On a survey drone a removable mast carries the antenna and compass. It stands on the lid of a small receiver box. Datum: the mast's axis at the lid's top face; x points to the drone's middle.

- The box is 65 x 58 mm, centred at x = 8.5; M2.5 threads at x = -20 and 37, y = ±25.
- Mast: 12 mm tube, 1 mm wall, foot at z = 6, lifted out by hand. About 65 g sit near z = 213.
- A 4 mm pin along y at z = 23 locks it; the pin's 8 mm bush sits from y = 7.5 to 12.
- Below the mast a jack must float 0.5 mm each way without turning. It has a 9 mm flange at z = -0.2, a 6 mm body, and two lugs, 2 and 3.5 mm wide. A clip holds it at z = -4.
- A screwdriver passes upward at x = 40.5, y = 0.
- The mast must not rattle.
- 25 a year.

A mast that rattles spoils both position and heading, so its bore comes first. Sintering alone isn't exact enough. I sinter the lid in PA12 with an 11.5 mm bore, as the program draws it, and then drill it to 12.1 mm, 0.1 mm over the tube, with a flat-ended drill down to z = 6. A bore sintered at 12.1 mm leaves the drill nothing to cut.

The socket is 17 mm across and rises to z = 32, which guides the mast over some 25 mm. Left free, the play still lets the top move about 0.8 mm each way, and only the mast's own weight holds it upright. That weight sits some 180 mm above the foot and 6 mm from the foot's edge, so 6 / 180 = 0.03 g sideways tips it across the play. Flight gives more: in a plain socket the mast rattles. So the socket has a 9 mm boss out to x = -12 at y = 0, z = 19, with an M4 insert 4 mm long and a nylon-tipped knurled screw, which presses the tube against the bore and is slackened by hand to lift the mast. Whether it then stays quiet in flight is to be tested. Six ribs, 16.6 mm high at the socket, carry the mast's sway into the plate.

The plate is 4 mm thick, pocketed to 2 mm where neither ribs nor screws need it. At z = 6 the bore steps down to 10 mm, and the tube's wall stands on this ledge, so the jack carries no weight. Below it a keyed hole follows the jack's two lugs with 0.5 mm to spare: the jack floats but can't turn round.

A boss on one side holds the pin's bush. The screwdriver's way falls on the lid's edge and becomes a notch.

The part in FreeCAD (millimetres):

```python
"""Shelf lid. The origin is the drone's, not the brief's datum: the mast's axis is at x = -88, the lid's top face at z = -56."""

import FreeCAD as App
import Part
from FreeCAD import Vector

WELL_X = 47.5
GLUE = 0.4
PIN_D = 4
PIN_BUSH_D = 8
PIN_BUSH_L = 4.5
MAST_PIN_SEAT = 7.5
MAST_PIN_REACH = 19
MAST_X = -88
MAST_D = 12
MAST_FOOT = -50
SHELF_X, SHELF_L, SHELF_W, SHELF_TOP, SHELF_LID_T = -79.5, 65, 58, -56, 4
SHELF_SCREWS = [(SHELF_X + i * (SHELF_L / 2 - 4), j * (SHELF_W / 2 - 4)) for i in (-1, 1) for j in (-1, 1)]
STEP_TOP, STEP_D, MAST_PIN_Z = -24, 17, -33
DRIVER_D = 4.5
MAST_BORE = 11.5  # as sintered; it is then drilled to 12.1
CLAMP_Z, CLAMP_D, CLAMP_OUT = -37, 9, 12  # boss of the screw that keeps the mast from rattling
JACK_D = 6
JACK_FLANGE = 9
JACK_FLOAT = 0.5
JACK_SEAT = -56.2
JACK_LUGS = (2, 3.5)
M25_CLEAR = 2.9
M4_INSERT = 5
X, Y, Z = Vector(1, 0, 0), Vector(0, 1, 0), Vector(0, 0, 1)


def rounded_plate(length, width, height, radius, z):
    """A plate centred on the shelf, its underside at z."""
    plate = Part.makeBox(length, width, height, Vector(SHELF_X - length / 2, -width / 2, z))
    return plate.makeFillet(radius, [e for e in plate.Edges if e.BoundBox.ZLength > height / 2])


def jack_body(length, play=0):
    """The mast jack's body, or with play its hole: two unequal lugs let it in one way, and keep it from turning."""
    lugs = []
    for width, y in zip(JACK_LUGS, (0, -JACK_FLANGE)):
        width += 2 * play
        lugs.append(Part.makeBox(width, JACK_FLANGE, length, Vector(-width / 2, y, 0)))
    body = lugs[0].fuse(lugs[1]).common(Part.makeCylinder(JACK_FLANGE / 2 + play, length))
    return body.fuse(Part.makeCylinder(JACK_D / 2 + play, length)).removeSplitter()


lid_bottom = SHELF_TOP - SHELF_LID_T
lid = rounded_plate(SHELF_L, SHELF_W, SHELF_LID_T, 2, lid_bottom)

# pockets below, clear of the mast's ribs
pocket = rounded_plate(SHELF_L - 8, SHELF_W - 8, SHELF_LID_T / 2, 9, lid_bottom)
lid = lid.cut(pocket.cut(Part.makeCylinder(21, SHELF_LID_T / 2, Vector(MAST_X, 0, lid_bottom))))

added = [Part.makeCylinder(STEP_D / 2, STEP_TOP - SHELF_TOP, Vector(MAST_X, 0, SHELF_TOP))]
outline = [(STEP_D / 2 - 1, 0), (20, 0), (20, 1), (STEP_D / 2 - 1, 18), (STEP_D / 2 - 1, 0)]
profile = Part.makePolygon([Vector(MAST_X + x, -1, SHELF_TOP + z) for x, z in outline])
rib = Part.Face(profile).extrude(Y * 2)
for angle in range(0, 360, 60):
    added.append(rib.rotated(Vector(MAST_X, 0, 0), Z, angle + 30))
pin_axis = Vector(MAST_X, 0, MAST_PIN_Z)
added.append(Part.makeCylinder(PIN_BUSH_D / 2 + 1.8, MAST_PIN_SEAT + PIN_BUSH_L, pin_axis, Y))
clamp = Vector(MAST_X, 0, CLAMP_Z)  # from the mast's axis outward, between two ribs
added.append(Part.makeCylinder(CLAMP_D / 2, CLAMP_OUT, clamp, -X))
lid = lid.multiFuse(added).removeSplitter()

mast_top = Vector(MAST_X, 0, STEP_TOP)
sink = MAST_D / 2 + 0.7
holes = [
    Part.makeCylinder(MAST_BORE / 2, STEP_TOP - MAST_FOOT, mast_top, -Z),
    Part.makeCone(sink, 0, sink, mast_top, -Z),
    Part.makeCylinder(JACK_FLANGE / 2 + JACK_FLOAT, STEP_TOP - JACK_SEAT, mast_top, -Z),
    # the jack floats
    jack_body(SHELF_LID_T, JACK_FLOAT).translated(Vector(MAST_X, 0, JACK_SEAT - SHELF_LID_T)),
    Part.makeCylinder(DRIVER_D / 2, SHELF_LID_T, Vector(-WELL_X, 0, SHELF_TOP), -Z),
    Part.makeCylinder((PIN_D + GLUE) / 2, MAST_PIN_REACH + 0.3, pin_axis + Y * (MAST_PIN_SEAT + PIN_BUSH_L), -Y),
    Part.makeCylinder((PIN_BUSH_D + GLUE) / 2, 8, pin_axis + Y * MAST_PIN_SEAT, Y),
    # the insert's hole, through to the bore
    Part.makeCylinder(M4_INSERT / 2, CLAMP_OUT + 1, clamp, -X),
]
for x, y in SHELF_SCREWS:
    holes.append(Part.makeCylinder(M25_CLEAR / 2, SHELF_LID_T, Vector(x, y, SHELF_TOP), -Z))
for hole in holes:
    lid = lid.cut(hole)

result = lid.removeSplitter()
Part.show(result)
```
